Four of these hold the tank of a spraying quadcopter to its legs, so we need 1,600 a year.

Each one draws an upright metal flange against a horizontal round bar on the leg. From the bar's axis as datum: the bar is a 6063-T6 aluminium tube, 16 mm in diameter with a 2 mm wall. The flange touches it on the inboard side, 8 mm from the axis, and is 4 mm thick. M4 nuts are fixed behind the flange, 13 mm above and 13 mm below the axis. The flange's top edge is 19 mm above the axis, and it is at least 32 mm wide along the bar.

The tank hangs from the flange, and the worst clamp carries 57 N downward at rest; allow 300 N for a landing. The tank must come off from outside with an ordinary hex key. It is hosed down daily.

The 300 N acts across the bar, so a saddle that wraps the bar's outer half carries it by shape. Only sliding along the bar depends on grip.

The saddle is milled from 6061 flat bar and anodised. Its bore is 16.2 mm and continues inboard as a straight slot of the same width, so that it can push on from outside. A 16 mm bore would have no play on the 16 mm bar, and anodising narrows it further, so many saddles wouldn't go on or come off by hand.

With the crown drawn against the bar, the feet stop 0.4 mm short of the flange, so the screws squeeze the bar and don't bottom out. The bar is a tube, so they are tightened to 1 N m only, which pulls about 1,250 N in each (torque over 0.2 times the diameter). An M4's usual 2 to 3 N m could flatten the tube until the feet meet the flange.

It is 38 mm high, which ends level with the flange's top edge, and 14 mm long along the bar. There is 3.9 mm of metal over the bar's crown.

The M4 screws pass through on either side of the bar. Their heads sit in 8 mm pockets cut into the sloping flanks, which gives them a square seat and leaves them open to the key.

The model, in CadQuery:

```python
"""Tank clamp. Draws the tank's flange against the bar. The origin is on the bar's axis; the bar lies along y, x is upright, and the feet face inboard, to -z."""

import cadquery as cq

CLEAR = {3: 3.4, 4: 4.5, 5: 5.5, 6: 6.4}    # clearance holes
BAR_D = 16
SADDLE_W, SADDLE_T, SADDLE_H, SADDLE_SLIT, SADDLE_SCREW = 38, 14, 12, 0.5, 13
SADDLE_SEAT_D = 8
SADDLE_SEAT_Z = 3
SADDLE_BORE = BAR_D + 0.2           # play for the tube's tolerance and the anodising

SADDLE_FOOT = SADDLE_SLIT - BAR_D / 2       # the slit narrows by 0.1 when the crown is drawn against the bar
SADDLE_SCREWS = [(-SADDLE_SCREW, 0), (SADDLE_SCREW, 0)]

saddle = (
    cq.Workplane("XZ")
    .moveTo(SADDLE_W / 2, SADDLE_FOOT)
    .lineTo(SADDLE_W / 2, SADDLE_SEAT_Z)
    .lineTo(7, SADDLE_H)
    .lineTo(-7, SADDLE_H)
    .lineTo(-SADDLE_W / 2, SADDLE_SEAT_Z)
    .lineTo(-SADDLE_W / 2, SADDLE_FOOT)
    .lineTo(-SADDLE_BORE / 2, SADDLE_FOOT)
    .lineTo(-SADDLE_BORE / 2, 0)
    .threePointArc((0, SADDLE_BORE / 2), (SADDLE_BORE / 2, 0))
    .lineTo(SADDLE_BORE / 2, SADDLE_FOOT)
    .close()
    .extrude(SADDLE_T / 2, both=True)
)

screws = (
    cq.Workplane("XY", origin=(0, 0, -BAR_D))
    .pushPoints(SADDLE_SCREWS)
    .circle(CLEAR[4] / 2)
    .extrude(BAR_D + SADDLE_H)
)
seats = (
    cq.Workplane("XY", origin=(0, 0, SADDLE_SEAT_Z))
    .pushPoints(SADDLE_SCREWS)
    .circle(SADDLE_SEAT_D / 2)
    .extrude(SADDLE_H - SADDLE_SEAT_Z)
)

result = saddle.cut(screws).cut(seats)
```
